- Joins the motor, screw bearings and tube of an electric leg, and passes the leg's thrust to a steel stirrup round the motor. 60 a year.
- Datum: motor flange face, Z = 0, on the screw's axis.
- Motor: 60 mm square, 50 mm pilot 3 mm high, four M5 screws on a 70 mm circle that run on into the tube.
- Coupling: 32 mm diameter, Z = 10 to 46. Its clamp screws lie 11 mm beside the axis at Z = 15 and 41 and need a key from the open side.
- Bearing pair: 32 mm outside, Z = 58 to 78, held by an M36 × 1.5 ring that ends at Z = 91.
- Locknut on the screw: 22 mm diameter, Z = 50 to 58, tightened from the motor's end.
- Tube: 68 mm square, starts at Z = 67, with a 52 mm bore 4 mm deep. Beyond that, a 50 mm round is clear.
- Stirrup: a U, 62 mm wide inside, that ends at Z = 27. Two M5 screws on each of its three sides at Z = 10, 14 mm either side of the middle.
- Thrust: up to 6.85 kN, mostly toward the motor.

Everything here hangs on one axis, so one block of 6061 is milled from both ends. The bearing seat and the spigot for the tube are cut from the same end, which keeps the screw in line with the tube. The motor's pilot comes from the other end, and the coupling takes up the small error.

The lower 27 mm are reduced to fit inside the stirrup. They are 61.6 mm wide, 0.2 mm free on each side: at 62 mm, exactly the stirrup's inside, they would leave no room for its paint or its error. The step above them bears on the stirrup's end, so the push does not load its screws. Inside, the bearings rest on a shoulder between 28 and 32 mm: 6,850 N / 188 mm² = 36 MPa, well within 6061.

A 46 mm boss reaches into the tube and carries the ring's thread with 5 mm of wall. This saves leg length. Two 7 mm holes in the open side line up with the clamp screws. The four 5.8 mm through holes let long screws clamp motor, housing and tube together.

CAD program (CadQuery, mm):

```python
"""Bearing housing."""

import math
import cadquery as cq

LEAD_IN = 0.5  # chamfer at bores and spigots
MOTOR_PILOT = 50
MOTOR_PCD = 70
BOLT_AT = MOTOR_PCD / 2 * math.cos(math.radians(45))
COUPLING_AT = 10
COUPLING_L = 36
COUPLING_D = 32
CLAMP_SCREW_X, CLAMP_SCREWS = 11, (5, COUPLING_L - 5)  # each hub's screw lies across its slit, beside the bore
BEARING_AT = 58
BEARING_W = 20
BEARING_D = 32
RING_THREAD = 36
DRIVE_L = 91
RING_THREAD_L = 11
PILOT_DEEP = 4
LEG_W = 68
LEG_R = 3
STIRRUP_T = 3
STIRRUP_PLAY = 0.2  # on each side, for the stirrup's paint and error
MOTOR_AT, STIRRUP_END, STIRRUP_SCREWS_AT, STIRRUP_SCREW_X = 181, 208, 191, 14
BARREL_AT = 248
REGISTER_D = 52
REGISTER_L = 4
REGISTER_PLAY = 0.04
HOUSING_BOSS, TIE_HOLE = 46, 5.8
X, Y, Z = cq.Vector(1, 0, 0), cq.Vector(0, 1, 0), cq.Vector(0, 0, 1)
PITCH = {3: 0.5, 4: 0.7, 5: 0.8, 6: 1, 8: 1.25, 10: 1.5, 12: 1.75}


def tapped(plane, points, d, depth):
    """The cutter for blind tapped holes that go into the face on the plane."""
    pitch = PITCH[d]
    core = round(d - pitch + 0.01, 1) if pitch > 1.2 else d - pitch
    drill_depth = depth + math.ceil(2.5 * pitch)
    thread = cq.Workplane(plane).pushPoints(points).circle(d / 2).extrude(-depth)
    drill = cq.Workplane(plane).pushPoints(points).circle(core / 2).extrude(-drill_depth)
    return thread.union(drill)


def bearing_bores():
    """The cutter for the motor's pilot, the coupling's room, the bearing seat and the ring's thread."""
    pilot, room, shoulder = MOTOR_PILOT / 2, COUPLING_D / 2 + 2, BEARING_D / 2 - 2
    seat, core, thread = BEARING_D / 2, (RING_THREAD - 1.5) / 2, RING_THREAD / 2
    seat_end = BEARING_AT + BEARING_W - 1.5
    return (
        cq.Workplane("XZ")
        .polyline([
            (0, 0),
            (pilot + LEAD_IN, 0),
            (pilot, LEAD_IN),
            (pilot, PILOT_DEEP),
            (room, PILOT_DEEP),
            (room, BEARING_AT - 5),
            (shoulder, BEARING_AT - 5),
            (shoulder, BEARING_AT),
            (seat, BEARING_AT),
            (seat, seat_end - LEAD_IN),
            (seat + LEAD_IN, seat_end),
            (core, seat_end),
            (core, DRIVE_L - RING_THREAD_L),
            (thread, DRIVE_L - RING_THREAD_L),
            (thread, DRIVE_L),
            (0, DRIVE_L),
        ])
        .close()
        .revolve(360, (0, 0), (0, 1))
    )


STIRRUP_IN = LEG_W / 2 - STIRRUP_T - STIRRUP_PLAY  # from the axis to the faces that the stirrup covers
STIRRUP_SCREW_WAYS = [(X, Y), (Y, X), (-X, Y)]

HOUSING_STEP, HOUSING_L = STIRRUP_END - MOTOR_AT, BARREL_AT - MOTOR_AT

inside_stirrup = (
    cq.Workplane("XY", origin=(0, -LEG_W / 2, 0))
    .box(2 * STIRRUP_IN, LEG_W / 2 + STIRRUP_IN, HOUSING_STEP, centered=(True, False, False))
    .edges("|Z and <Y").fillet(LEG_R)
    .edges("|Z and >Y").fillet(STIRRUP_T + 0.5)
)

leg_square = (
    cq.Workplane("XY", origin=(0, 0, HOUSING_STEP))
    .box(LEG_W, LEG_W, HOUSING_L - HOUSING_STEP, centered=(True, True, False))
    .edges("|Z").fillet(LEG_R)
)

# the spigot that centres the housing in the barrel
register = (
    cq.Workplane("XY", origin=(0, 0, HOUSING_L))
    .circle((REGISTER_D - REGISTER_PLAY) / 2)
    .extrude(REGISTER_L - 0.5)
    .faces(">Z").edges().chamfer(LEAD_IN)
)

boss = (
    cq.Workplane("XY", origin=(0, 0, HOUSING_L))
    .circle(HOUSING_BOSS / 2)
    .extrude(DRIVE_L - HOUSING_L)
)

tie_holes = (
    cq.Workplane("XY")
    .rect(2 * BOLT_AT, 2 * BOLT_AT, forConstruction=True)
    .vertices()
    .circle(TIE_HOLE / 2)
    .extrude(HOUSING_L)
)

housing = (
    inside_stirrup
    .union(leg_square)
    .union(register)
    .union(boss)
    .cut(bearing_bores())
    .cut(tie_holes)
)

for way, across in STIRRUP_SCREW_WAYS:
    face = cq.Plane(
        origin=way * STIRRUP_IN + Z * (STIRRUP_SCREWS_AT - MOTOR_AT), xDir=across, normal=way
    )
    housing = housing.cut(tapped(face, [(-STIRRUP_SCREW_X, 0), (STIRRUP_SCREW_X, 0)], 5, 9))

# for the key, in line with the coupling's screws
key_holes = (
    cq.Workplane("XZ", origin=(0, -LEG_W / 2, 0))
    .pushPoints([(CLAMP_SCREW_X, COUPLING_AT + z) for z in CLAMP_SCREWS])
    .circle(7 / 2)
    .extrude(-25)
)

result = housing.cut(key_holes)
```
